This is the lower outer plate of the box that holds a manipulator's two gripping arms. From the line between the arm pins, the front wall's outer face is 388 mm ahead (930 mm wide) and the rear wall 406.9 mm behind (850 mm wide). The 180 mm pins stand 860 mm either side of the middle; each loads this plate with 670 kN, and its 250 mm head is held from below by two M12 screws on a 216 mm circle. A second plate lies on top. Link pins with 180 mm heads enter from below, 220 mm ahead and 260 mm out, and 3 mm ahead and 225 mm out. Twelve M20 screws, with 30 mm heads, clamp rails to the upper plate only: 78.2 mm out, at 25, 160 and 295 mm ahead and 82, 217 and 352 mm behind. Three a year.

The plate is mostly an outline with two strong ears, so I plasma cut it from 38.1 mm S355 and weld it to both walls. An 8 mm groove along the lower rear edge takes the rear seam.

Each ear has a radius of 205 mm round its 180 mm eye. Across the eye that leaves 230 × 38.1 mm, which carries 670 kN with 76 MPa; the edge of the bore sees several times that, so the ears are not trimmed closer. The eyes are ground in line after welding and stress relief, because welding would pull finished bores out of line.

Four openings of 186 mm let the link pins and their heads through, with 3 mm of air. The rail screws get 33 mm holes, in which their heads sink and bear on the plate above. M12 threads for the arm pins' heads are blind, 22 mm deep.

The part in OpenSCAD (millimetres):

```openscad
// Head bottom.

$fn = 180;
eps = 0.01;

HEAVY = 38.1;
LEAD_IN = 1;
PITCH_12 = 1.75;
CLEARANCE_30 = 33;
SIDES = [-1, 1];  // left, right
NECK_X = -1060;
HEAD_FRONT = -1893;
HEAD_FRONT_Y = 465;
HEAD_REAR_Y = 425;
EAR_R = 205;
ARM_X = -1505;
ARM_Y = 860;
ARM_PIN = 180;
HEAD_BACK = NECK_X - HEAVY;
HEAD_BEVEL = 8;
LEVER = [220, -600];
LINK_L = 220;
LINK_PIN = 110;
CROSS_Y = 225;
TONGUE_W = 106;
GUIDE_PLAY = 0.2;
GUIDE_W = 50;
GUIDE_L = 376;
GUIDE_PITCH = 135;
GUIDE_Y = (TONGUE_W + GUIDE_W) / 2 + GUIDE_PLAY;
HEAD_MID = (HEAD_FRONT + NECK_X) / 2;
GUIDE_X = [for (k = SIDES) HEAD_MID + k * (GUIDE_L + 0.5) / 2];
GUIDE_BOLTS = [for (s = SIDES, x = GUIDE_X, k = [-1, 0, 1]) [x + k * GUIDE_PITCH, s * GUIDE_Y]];
LEVER_X = ARM_X - LEVER[0];
LEVER_Y = ARM_Y + LEVER[1];
CROSS_X = LEVER_X + sqrt(pow(LINK_L, 2) - pow(LEVER_Y - CROSS_Y, 2));

// A bore along z, with a chamfer of that size at its lower mouth.
module bore_tool(d, z0, z1, low = LEAD_IN) {
    rotate_extrude()
        polygon([
            [0, z0 - eps],
            [d / 2 + low + eps, z0 - eps],
            [d / 2, z0 + low],
            [d / 2, z1 + eps],
            [0, z1 + eps]
        ]);
}

// A blind thread with its core hole, downward from the origin.
module tapped(d, pitch, depth) {
    core = round((d - pitch + 0.01) * 10) / 10;
    translate([0, 0, -depth])
        cylinder(d = d, h = depth + eps);
    translate([0, 0, -depth - 2 * pitch])
        cylinder(d = core, h = depth + 2 * pitch);
}

function ring_of(pcd, count, start = 0) =
    [for (k = [0 : count - 1]) pcd / 2 * [cos(start + 360 * k / count), sin(start + 360 * k / count)]];

// Where the screws through a pin's head stand.
function head_screws(pin, count = 2) = ring_of(pin + 36, count);

EYES = [for (s = SIDES) [0, s * ARM_Y]];

// A plate of the head with its two ears, about the middle between the arm pins.
module head_outline(ear_r, front, rear_y) {
    tip = ear_r * [cos(25), sin(25)];
    half = [
        [HEAD_BACK - ARM_X, rear_y],
        [tip[0], ARM_Y + tip[1]],
        [-tip[0], ARM_Y + tip[1]],
        [front - ARM_X, HEAD_FRONT_Y]
    ];
    for (eye = EYES)
        translate(eye) circle(ear_r);
    polygon(concat(half, [for (k = [3 : -1 : 0]) [half[k][0], -half[k][1]]]));
}

// The link pins go in and are greased from below.
module link_access() {
    for (p = [[LEVER_X, LEVER_Y], [CROSS_X, CROSS_Y]], s = SIDES)
        translate([p[0] - ARM_X, s * p[1]])
            circle(LINK_PIN / 2 + 38);
}

// A weld groove along the rear edge of the lower face.
module weld_groove() {
    rear = HEAD_BACK - ARM_X;
    rotate([90, 0, 0])
        linear_extrude(2 * ARM_Y, center = true)
            polygon([
                [rear + 1, -HEAVY / 2 - eps],
                [rear + 1, -HEAVY / 2 + HEAD_BEVEL + 1],
                [rear - HEAD_BEVEL - eps, -HEAVY / 2 - eps]
            ]);
}

module head_plate() {
    difference() {
        linear_extrude(HEAVY, center = true)
            difference() {
                head_outline(EAR_R, HEAD_FRONT, HEAD_REAR_Y);
                link_access();
                // the heads of the rails' screws lie sunk in its holes
                for (p = GUIDE_BOLTS)
                    translate(p - [ARM_X, 0]) circle(d = CLEARANCE_30);
            }
        weld_groove();
        for (eye = EYES)
            translate(eye) bore_tool(ARM_PIN, -HEAVY / 2, HEAVY / 2);
    }
}

difference() {
    head_plate();
    for (eye = EYES, p = head_screws(ARM_PIN))
        translate([eye[0] + p[0], eye[1] + p[1], -HEAVY / 2])
            rotate([180, 0, 0])
                tapped(12, PITCH_12, 22);
}
```
